One small female contact serves two places in an electric car charger: two carry data between stacked modules, and two carry the pilot signals in the charging plug.

- It takes a 3 mm pin through a bought sprung band, 4.2 mm outside and 11.7 mm long.
- The datum is its mouth, under a plastic lip with a 4 mm hole. The bore behind is 5.8 mm at the lip and widens by 0.6° a side towards the back.
- In the plug, a 3 mm plate with a 4 mm hole holds it from behind. The power sockets rest on the same plate with their mouths 34 mm ahead of it. The pilot mouth must lie 5 mm further back, so that it parts first.
- In the modules, epoxy seals it into its housing. In the plug nothing seals its body, and a heat-shrink sleeve covers the crimp.
- Its wire is at most 0.34 mm², insulated in silicone, and carries up to 0.05 A at 12 V.
- It works outdoors at −25 to 55 °C, and water in the mouth may not reach the wire.
- Four a charger make 16,000 a year.

Length matters more than current here. All the plug's sockets rest on one plate, so the body's length places the mouth: 34 − 5 = 29 mm makes the pilot part before the power.

The body is stepped because the bore tapers. A plain 6 mm body would jam about 10 mm short of the lip. So the front 20 mm is 5.5 mm across, and only the last 8 mm is the full 6 mm, which centres the rear and gives the plate a 1 mm ledge to hold.

A recess of 4.2 × 12 mm takes the band, and a 0.25 mm step stops it from sliding deeper. The bore behind is 3.7 mm, which keeps the pin off the metal.

The wire is crimped in a 2 mm barrel that passes through the plate. Its bore is 0.9 mm wide and 6 mm deep. Another 6 mm of solid metal parts it from the pin's bore and blocks water there. Water can still creep round the outside, where the body has 0.1 to 0.4 mm of air a side. Epoxy closes that way in the modules. In the plug it would stay open and let water reach the wire. So the plug's designer is asked for a ring of epoxy there too, round the last 8 mm of the body, before the plate is fitted. An adhesive-lined sleeve over the crimp would not do instead, as hot melt doesn't stick to silicone insulation.

The crimp bore is sized to the wire. 1.5 mm would suit a wire of about 1 mm², and 0.34 mm² would fill only a fifth of it, so the crimp couldn't be trusted to hold. It fills just over half of 0.9 mm, and the 2 mm barrel leaves a 0.55 mm wall to crimp. The plate keeps its 4 mm hole, and with it the 1 mm ledge. One of the plug's two sockets is wired to the coding resistor with only 0.13 mm², which would fill a fifth of even this bore. The plug's designer is asked to make that wire 0.34 mm² too.

The piece is round throughout, so it is turned from bar and silver plated. CuCr1Zr is harder than plain copper, which helps the 0.65 mm wall round the band keep its shape.

CAD program (OpenSCAD, mm):

```openscad
// Pilot socket.

$fn = 96;

CONTACT_L = 29;  // puts the mouth 5 behind those of the power sockets, so the pilot breaks first
// pin, body, barrel, its bore and length
pin = 3;
body = 6;
barrel = 2;
wire = 0.9;  // 0.34 mm2 of strands fill half of it, enough for a sound crimp
tail = 8;
SEAT = 8;
SOCKET_DEEP = 25;
PIN_ROOM = 0.7;
BAND_L = 12;
BAND_ROOM = 1.2;
eps = 0.01;

sleeve = body / 2 - 0.25;
step = SEAT - CONTACT_L;
end = -CONTACT_L - tail;

// Radius and height along the socket, from its mouth at z = 0: sleeve, then a round seat and a crimp barrel.
module socket_profile() {
    polygon([
        [0, 0],
        [sleeve - 0.2, 0],
        [sleeve, -0.2],
        [sleeve, step + 1],
        [body / 2, step],
        [body / 2, -CONTACT_L],
        [barrel / 2, -CONTACT_L],
        [barrel / 2, end],
        [0, end]
    ]);
}

// A round hole down from the mouth.
module bore(d, depth) {
    translate([0, 0, -depth])
        cylinder(d = d, h = depth + eps);
}

// A turned contact whose far end takes a crimped wire.
difference() {
    rotate_extrude()
        socket_profile();

    translate([0, 0, end - eps])
        cylinder(d = wire, h = tail - 2 + eps);

    // only the sprung band touches the pin
    bore(pin + PIN_ROOM, SOCKET_DEEP);
    bore(pin + BAND_ROOM, BAND_L);
}
```
